One side of an open battery cradle on a drone, this part hangs a pack of 65 x 75 x 190 mm and 1.9 kg from a landing leg; a matching side does the same on the other leg. From the middle of the cradle's floor, the two end panels' flanges have their inner faces 37 mm to the side and take M3 studs 31 mm inboard and outboard, 14 and 68 mm up. The leg, a 20 mm tube 67 mm to the side, starts 82 mm outboard and 60 mm below the floor and leans 21° inward as it rises, with M3 cross screws 192 and 254 mm along it, put in from its outer side. A 3 g landing puts 28 N on each side, nothing may stand out toward the soft pack, and 300 are needed a year.

The pack stands upright and the leg leans, so the part needs one face along the pack and one on the leg. A single bend gives both, in 1.5 mm 5052-H32, which takes a 1.5 mm inside radius. It is cut flat on the laser and folded once.

The web lies inside the flanges, from 35.5 to 37 mm, and leaves 3 mm to the pack. Its four 3 mm holes take flush-head clinch studs, so the inner wall stays smooth.

The ear lies flat on the leg's outer side, 99 mm long, with two 3.4 mm holes 62 mm apart. The leg's axis is 31 mm from the middle of the web's thickness, so 28 N tries to turn the ear with 0.87 N m. The two screws resist that with 14 N each.

The web's edges follow the upright pack below and the leaning leg above. A window with 6 mm corners takes out metal from the middle.

The model, in CadQuery:

```python
"""Cradle side right, drawn as if the leg stood upright: x runs to the side from the cradle's middle, y outward from the leg's axis, z up the leg from its start."""

import math
import cadquery as cq

CLEAR = {3: 3.4, 4: 4.5, 5: 5.5}
TUBE_D = 20
SKID_Y = 295
SLEEVE_OD = 38
SKID_Z, LEG_X, SPLAY = SLEEVE_OD / 2, 67, 21
SHEET, BEND_R = 1.5, 1.5
PACK = (65, 75, 190)  # 44.4 V 8 Ah
PACK_Y = 213
CRADLE_Z = 79
CRADLE_HALF = 35.5
STRAP_ROOM = 2
PANEL_SCREWS, PANEL_SCREW_IN = (14, 68), 10
EAR_FROM, EAR_TO, EAR_X, EAR_R, EAR_SCREWS = 174, 273, 77, 3, (192, 254)


def outline(workplane, points):
    """A closed wire through corners (x, y) or (x, y, radius)."""
    path = None
    for before, (x, y, *r), after in zip([points[-1], *points], points, [*points[1:], points[0]]):
        here = cq.Vector(x, y)
        back = (cq.Vector(*before[:2]) - here).normalized()
        on = (cq.Vector(*after[:2]) - here).normalized()
        half = back.getAngle(on) / 2
        run = r[0] / math.tan(half) if r else 0
        start = here + back * run
        path = path.lineTo(start.x, start.y) if path else workplane.moveTo(start.x, start.y)
        if r:
            middle = here + (back + on).normalized() * (r[0] / math.sin(half) - r[0])
            end = here + on * run
            path = path.threePointArc((middle.x, middle.y), (end.x, end.y))
    return path.close()


LEG = cq.Location((0, SKID_Y, SKID_Z), (1, 0, 0), SPLAY)

PANEL_FACE = PACK[1] / 2 + STRAP_ROOM + SHEET  # from the pack's middle
FLANGE_Z = (7, PANEL_SCREWS[1] + 8)
SIDE_SCREWS = [(way * (PANEL_FACE - PANEL_SCREW_IN), z) for way in (1, -1) for z in PANEL_SCREWS]
EAR_Y = TUBE_D / 2  # the ear lies on the leg's outer side
WEB_Y = EAR_Y - BEND_R
CLINCH_HOLE = 3  # flush-head studs leave the pack a smooth wall


def on_leg(y, z):
    """A cradle's (y, z) as (outward, up) from the leg's foot."""
    p = (LEG.inverse * cq.Location((0, PACK_Y + y, CRADLE_Z + z))).toTuple()[0]
    return p[1], p[2]


def side_web():
    """Outline and window of a cradle's side, outward and up along the leg."""
    edge, low = PANEL_FACE - SHEET - BEND_R - 0.5, BEND_R + SHEET + 1
    web = [(*on_leg(-edge, low), 2), (*on_leg(edge, low), 2), (*on_leg(edge, FLANGE_Z[1] - 2), 2), (WEB_Y - 3, EAR_FROM - 10, 2), (WEB_Y - 3, EAR_FROM, 2), (WEB_Y, EAR_FROM),
           (WEB_Y, EAR_TO), (-24, EAR_TO, 3)]
    window = [(*on_leg(y, z), 6) for y, z in ((-20, 14), (20, 14), (20, 62), (-20, 128))]
    return web, window


web, window = side_web()
web_plane = cq.Workplane("YZ", origin=(CRADLE_HALF, 0, 0))

strip = [
    (CRADLE_HALF + SHEET, WEB_Y - 1),
    (CRADLE_HALF + SHEET, EAR_Y, BEND_R),
    (EAR_X, EAR_Y),
    (EAR_X, EAR_Y + SHEET),
    (CRADLE_HALF, EAR_Y + SHEET, BEND_R + SHEET),
    (CRADLE_HALF, WEB_Y - 1),
]
ear = (
    outline(cq.Workplane("XY", origin=(0, 0, EAR_FROM)), strip)
    .extrude(EAR_TO - EAR_FROM)
    .edges("|Y and >X")
    .fillet(EAR_R)
)

side_holes = (
    web_plane.pushPoints([on_leg(y, z) for y, z in SIDE_SCREWS])
    .circle(CLINCH_HOLE / 2)
    .extrude(SHEET)
)
ear_holes = (
    cq.Workplane("XZ", origin=(0, EAR_Y, 0))
    .pushPoints([(LEG_X, z) for z in EAR_SCREWS])
    .circle(CLEAR[3] / 2)
    .extrude(-SHEET)
)

result = (
    outline(web_plane, web)
    .extrude(SHEET)
    .union(ear)
    .cut(outline(cq.Workplane("YZ", origin=(CRADLE_HALF, 0, 0)), window).extrude(SHEET))
    .cut(side_holes)
    .cut(ear_holes)
)
```
